Two of these close round a ring coil and lead a magnet's flux through it. Radii from the axis, in mm.

The coil's former runs from 13.2 to 17.2, 6 wide, with 1.5 pegs at radius 15.5, every 90°. The pair's outer faces are 7 apart. They turn round a fixed magnet, 24 across and 4.3 long, with 24 poles round its rim; leave at least 0.3 between. A bearing lip of radius 12.2 reaches 0.8 in from each side. Two pin lugs, 2.8 across, stand 19 out and 1.9 either side of a line midway between two pegs. At each peg's angle a lamp needs 5 mm of free width outside 17.2. Room ends at radius 20.7.

The peak flux is 25 µWb in all. The pieces lie in a closed, dry hub. Number a year: 400,000.

At 400,000 a year one shape has to serve both sides. The teeth start 7.5° off the pegs' symmetry line, so a cup turned over puts its 12 teeth midway between its partner's.

Mild steel strip, 0.5 mm, goes through a progressive die and is then tinned against rust. The teeth are cut from the metal of the bore and bent up at radius 12.4, which gives 0.4 mm of running gap and clears the bearing lip. They taper from 4 to 1.2 mm, and so stay about 0.7 mm from their neighbours.

Each root carries 25 / 12 = 2.1 µWb through 2 mm², or 1.0 T, which soft steel takes without saturating. Four outer tabs, 8 mm wide, stand on ears of the other cup and close the path. The pair's eight tabs see 25 µWb / 32 mm² = 0.8 T. Between tabs and ears the rim is left free for lamps and pins. Four 1.6 mm holes fit the pegs.

The model, in FreeCAD:

```python
"""Pole cup."""

import math

import FreeCAD as App
import Part
from FreeCAD import Vector

SHOULDER_SPAN = 7
MAGNET_D = 24
TEETH = 12
ARMATURE_W = SHOULDER_SPAN
SHEET, BEND_R = 0.5, 0.3
KNEE = BEND_R + SHEET
AIR_GAP = 0.4
TOOTH_R, TOOTH_ROOT, TOOTH_TIP, TOOTH_H = MAGNET_D / 2 + AIR_GAP, 4, 1.2, ARMATURE_W - 2 * SHEET
TABS, TAB_R, TAB_W, TAB_H = 4, 18, 8, ARMATURE_W - SHEET  # each tab stands on an ear of the other cup, and closes the flux's path
TOOTH_ANGLE, TAB_ANGLE = 90 / TEETH, -90 / TABS  # so that a cup turned over interleaves with its twin
PLATE_BORE_R, PLATE_R = TOOTH_R + KNEE + SHEET, TAB_R - KNEE
PEG_HOLE = 1.6
PEG_R = 15.5
PEG_ANGLE = 45
PEGS = 4


def claw(face_r, way, root_w, tip_w, height):
    """A finger bent up from a cup's plate. Its outer face lies at face_r; way is 1 at the rim and -1 in the bore."""
    foot = 2
    bend_x = face_r - way * KNEE
    c = math.sqrt(0.5)

    def point(x, z):
        return Vector(x, -root_w / 2, z)

    p1 = point(face_r - way * foot, 0)
    p2 = point(bend_x, 0)
    p3 = point(face_r, KNEE)
    p4 = point(face_r, height)
    p5 = point(face_r - way * SHEET, height)
    p6 = point(face_r - way * SHEET, KNEE)
    p7 = point(bend_x, SHEET)
    p8 = point(face_r - way * foot, SHEET)
    profile = Part.Wire([
        Part.LineSegment(p1, p2).toShape(),
        Part.Arc(p2, point(bend_x + way * KNEE * c, KNEE - KNEE * c), p3).toShape(),
        Part.LineSegment(p3, p4).toShape(),
        Part.LineSegment(p4, p5).toShape(),
        Part.LineSegment(p5, p6).toShape(),
        Part.Arc(p6, point(bend_x + way * BEND_R * c, KNEE - BEND_R * c), p7).toShape(),
        Part.LineSegment(p7, p8).toShape(),
        Part.LineSegment(p8, p1).toShape(),
    ])
    finger = Part.Face(profile).extrude(Vector(0, root_w, 0))

    corners = [(-root_w / 2, 0), (root_w / 2, 0), (root_w / 2, KNEE), (tip_w / 2, height), (-tip_w / 2, height), (-root_w / 2, KNEE)]
    polygon = Part.makePolygon([Vector(0, y, z) for y, z in corners + corners[:1]])
    outline = Part.Face(polygon).extrude(Vector(face_r + foot, 0, 0))
    return finger.common(outline)


def polar_array(shape, start_angle, count):
    """Copies of shape, evenly spaced around the Z axis."""
    return [shape.rotated(Vector(0, 0, 0), Vector(0, 0, 1), start_angle + i * 360 / count) for i in range(count)]


tooth, tab = claw(TOOTH_R, -1, TOOTH_ROOT, TOOTH_TIP, TOOTH_H), claw(TAB_R, 1, TAB_W, TAB_W, TAB_H)

plate = Part.makeCylinder(PLATE_R, SHEET).cut(Part.makeCylinder(PLATE_BORE_R, SHEET))
ear = Part.makeBox(TAB_R - PEG_R, TAB_W, SHEET, Vector(PEG_R, -TAB_W / 2, 0))
ears = polar_array(ear, -TAB_ANGLE, TABS)
peg_hole = Part.makeCylinder(PEG_HOLE / 2, SHEET, Vector(PEG_R, 0, 0))
cup = plate.multiFuse(ears).cut(polar_array(peg_hole, PEG_ANGLE, PEGS))

teeth = polar_array(tooth, TOOTH_ANGLE, TEETH)
tabs = polar_array(tab, TAB_ANGLE, TABS)

result = cup.multiFuse(teeth + tabs).removeSplitter()
Part.show(result)
```
